Six power transistors on a motor drive board must shed 3 W into an aluminium cover. Positions are from the middle of the transistor group.

- Transistors: each 5 × 6 mm, in two rows of three, 6 mm apart along the row and 9.9 mm between rows. The group measures 17 × 15.9 mm.
- The cover's flat inner face lies 5.2 mm above their tops, give or take the build-up of the stack.
- Along the rows, the cover has a boss 8.0 mm to one side and a screw lug 8.6 mm to the other. Both hang 1.8 mm below its face.
- The filler must insulate, must not load the solder joints hard, and must part when the cover is taken off.
- Required: 1,000 a year.

A 5.2 mm gap with a tolerance calls for something soft. Thermally conductive silicone of 6 W/m K insulates, follows the gap and clings by its own tack, so it peels off again.

It is 6 mm thick and is squeezed by 0.8 mm, about an eighth, which keeps contact when the gap comes out a little wide.

Boss and lug leave 16.6 mm along the rows. The pad is 15.6 mm wide, with 0.5 mm free at each side, so the outer transistors are not quite covered. The other way it is 17 mm long and spans both rows. About 163 mm² of transistor lies under it, which gives 0.0052 / (6 × 163e-6) = 5.3 K/W, or 16 K at 3 W.

A plain rectangle with 1 mm corners is cut from sheet on a steel-rule die.

The model, in build123d:

```python
"""Gap pad. Soft silicone of 6 W/m K, squeezed by an eighth: it leads the MOSFETs' 3 W into the cover."""

from build123d import *

PAD = (15.6, 17, 6)
PAD_R = 1

with BuildPart() as pad:
    with BuildSketch():
        RectangleRounded(*PAD[:2], PAD_R)
    extrude(amount=PAD[2])

result = pad.part
```
